A decorative frame, 4 mm thick, lies on the front plate of a model safe's door and has to be held down at two places near its edge, without glue or tools. At each place the front plate, also 4 mm thick, has a slot of 5.9 x 4 mm; taking the slot's centre as datum, the frame's edge runs across the slot's length 3 mm to one side, and a second edge of the frame lies along the slot's long side. The front is open and gets touched by hands, the air is dry, and 40,000 of these holders are needed a year.

The frame stops right beside the slot, so a holder can stand next to it and reach over. This one is an L-shaped piece of 4 mm birch plywood, laser-cut from offcuts.

Its stem is 6 mm wide and grips in the 5.9 mm slot. It runs 8 mm back, past the frame's thickness and through the plate, and ends flush behind it. Rounded tips help it start.

The head is 4 mm high and has a lip that reaches 3 mm over the frame. The underside of the lip meets the frame's face just as the stem is fully home, so pressing with a thumb clamps the frame. The stem's side and flat face also stand against the frame's two edges and locate it. The head's outer corners are rounded to 2 mm for the fingers.

The model, in CadQuery:

```python
"""Hook. Y runs back into the door from 0 at the frame's face; the slot's centre is at X = 0, Z = 2, and the lip points to +X."""

import cadquery as cq

T = 4  # birch plywood, sanded and sorted to 3.8 to 4; joints grip on cut sizes, never on the thickness
LEAD_IN = 0.5
HOOK_W = 6
HOOK_LIP = 3

half = HOOK_W / 2
result = (
    cq.Workplane("XY")
    .polyline([
        (-half, 2 * T),
        (-half, -T),
        (half + HOOK_LIP, -T),
        (half + HOOK_LIP, 0),
        (half, 0),
        (half, 2 * T),
    ])
    .close()
    .extrude(T)
    .edges("|Z and >Y").fillet(LEAD_IN)
    .edges("|Z and <Y").fillet(2)
)
```
